In an air spring for a measuring table, a rubber diaphragm is clamped between a hub and this part, and rolls on this part's side. Heights are from the hub's top face.

- Each spring must carry 5.9 kN at 5.5 bar. The pressure acts out to the middle of the fold.
- The fixed ring around it has a 132 mm bore, and the fold needs 10 mm between the walls. The fold lies on this part's side up to 13 mm high.
- The hub is 108 mm across, with six M5 threads on a 64 mm circle and a channel for the diaphragm's bead from 83 to 91 mm diameter.
- The diaphragm is 1.4 mm thick, to be pinched to 1.2 mm. Air under it lifts this part with 3.2 kN.
- A 35 mm rod passes down the middle to a pivot 17.5 mm below the datum. Hub and piston lean up to 3.4° about it.
- A plate on the rod lies 29 mm above the datum.
- 160 a year.

Load and fold set the diameter. With a 132 mm bore and a 10 mm gap the piston is 112 mm across, and the fold's middle is at 122 mm. That gives π × 61² × 0.55 = 6.4 kN against the 5.9 kN needed.

It is turned from 6061-T6 and anodised. The side is a plain cylinder with 2 mm radii at both ends, so the diaphragm meets no sharp edge.

The height is 23 mm. That gives the fold more than the 13 mm of wall it uses, and leaves 6 mm under the plate. At 3.4° the rim rises 56 × sin 3.4° = 3.3 mm, so it stays clear.

The 46 mm bore leaves 5.5 mm around the rod. Leaning shifts the top of the bore by 40.5 × sin 3.4° = 2.4 mm.

Underneath, a central boss of 83 mm stands 1.2 mm proud and seats on the hub. It sets the pinch however tight the screws are. Six M5 screws share the 3.2 kN, about 0.5 kN each, with their heads sunk in counterbores.

The model, in CadQuery:

```python
"""Piston."""

import cadquery as cq

SCREW_HOLE = 5.5
SCREW_BORE = 9.5
SCREW_SINK = 6
PINCH = 1.2
SKIN_IN = 84
SKIN_R = 2
BEAD_W = 3
CHANNEL_W = 4
INNER_BEAD = SKIN_IN + BEAD_W
BOSS_D = INNER_BEAD - CHANNEL_W
PISTON_D = 112
PISTON_H = 23
PISTON_BORE = 46
PISTON_PCD = 64
PISTON_SCREWS = 6


piston = (
    cq.Workplane("XY", origin=(0, 0, PINCH))
    .circle(PISTON_D / 2)
    .extrude(PISTON_H - PINCH)
    .edges("%CIRCLE")
    .fillet(SKIN_R)
    .faces("<Z")
    .workplane()
    .circle(BOSS_D / 2)
    .extrude(PINCH)
    .faces(">Z")
    .workplane()
    .hole(PISTON_BORE)
    .polarArray(PISTON_PCD / 2, 0, 360, PISTON_SCREWS)
    .cboreHole(SCREW_HOLE, SCREW_BORE, SCREW_SINK)
)

result = piston
```
